The electrics of a portable heater sit in a bay on top of its steel fuel tank. One part holds them upright there. Measure x along the bay and y up from the tank's deck.

It has to:
- hold a circuit board of 140 × 72 mm on M3 screws at x = 9, 74 and 139, y = 9 and 71, with the mains solder side at least 6 mm from metal;
- hold on its other face an ignitor of 130 g on M4 at x = 19 and 93, y = 28;
- offer two M4 earth points on that face, at x = 118 and 138, y = 28;
- join the deck permanently, with a sound earth path and no hole into the fuel;
- stay under 85 mm high, where the heater's round shell begins;
- take the knocks of site transport.

The tank is coated after this part is on it. 60,000 are needed a year.

An upright plate with a foot does all of this in one stamping: 1.5 mm DC01, pierced and bent in a progressive die. Mild steel spot welds to the tank's deck, so nothing pierces the tank and the earth path is metal to metal. It is then coated with the tank. Caps on the studs and plugs in the standoffs must keep the coating off their threads, and a toothed washer under the terminals at each earth point must bite through it to the plate; otherwise the coating clogs the threads and breaks the earth path.

The plate is 148 mm long and 79 mm high, 6 mm under the shell. Its foot folds back 18 mm along the whole length, away from the board, which leaves room for a row of spot welds.

Six 4.2 mm holes take self-clinching standoffs, and four 4 mm holes take clinched studs. An 8 mm standoff set through the sheet leaves 6.5 mm behind the board. The lowest holes begin 3.9 mm above the bend, so bending does not pull them oval. The free corners are R3, kind to wires.

CAD program (FreeCAD, mm):

```python
"""Board carrier."""

import math

import FreeCAD as App
import Part
from FreeCAD import Vector

CARRIER_T = 1.5
BOARD_AT = (4, 4)
BOARD_L = 140
BOARD_W = 72
BOARD_HOLES = [(x, y) for x in (5, 70, 135) for y in (5, 67)]
IGNITOR_X = 56
IGNITOR_PITCH = 74
STUD_Z = 28
BOND_X = 118
EARTH_X = 138

BOARD_POSTS = [(BOARD_AT[0] + x, BOARD_AT[1] + y) for x, y in BOARD_HOLES]
STUDS = [(x, STUD_Z) for x in (IGNITOR_X - IGNITOR_PITCH / 2, IGNITOR_X + IGNITOR_PITCH / 2, BOND_X, EARTH_X)]

length, bend = BOARD_L + 2 * BOARD_AT[0], 2 * CARRIER_T
width = bend + BOARD_AT[1] + BOARD_W
leg_end = -CARRIER_T - 18


def bend_middle(radius):
    """Point halfway round the bend at the given radius."""
    d = radius * math.sqrt(0.5)
    return Vector(0, bend - d, -CARRIER_T + d)


plate = Part.makePolygon([
    Vector(0, bend, 0),
    Vector(0, width, 0),
    Vector(0, width, CARRIER_T),
    Vector(0, bend, CARRIER_T),
])
outer_bend = Part.Arc(Vector(0, bend, CARRIER_T), bend_middle(bend), Vector(0, 0, -CARRIER_T)).toShape()
leg = Part.makePolygon([
    Vector(0, 0, -CARRIER_T),
    Vector(0, 0, leg_end),
    Vector(0, CARRIER_T, leg_end),
    Vector(0, CARRIER_T, -CARRIER_T),
])
inner_bend = Part.Arc(Vector(0, CARRIER_T, -CARRIER_T), bend_middle(bend - CARRIER_T), Vector(0, bend, 0)).toShape()

profile = Part.Wire(plate.Edges + [outer_bend] + leg.Edges + [inner_bend])
carrier = Part.Face(profile).extrude(Vector(length, 0, 0))

# rounded corners of the plate and of the leg: the only edges as long as the sheet is thick
corners = [e for e in carrier.Edges if abs(e.Length - CARRIER_T) < 1e-6]
carrier = carrier.makeFillet(3, corners)

# board posts and studs
holes = [Part.makeCylinder(4.2 / 2, CARRIER_T, Vector(x, y, 0)) for x, y in BOARD_POSTS]
holes += [Part.makeCylinder(4 / 2, CARRIER_T, Vector(x, y, 0)) for x, y in STUDS]

result = carrier.cut(holes)
Part.show(result)
```
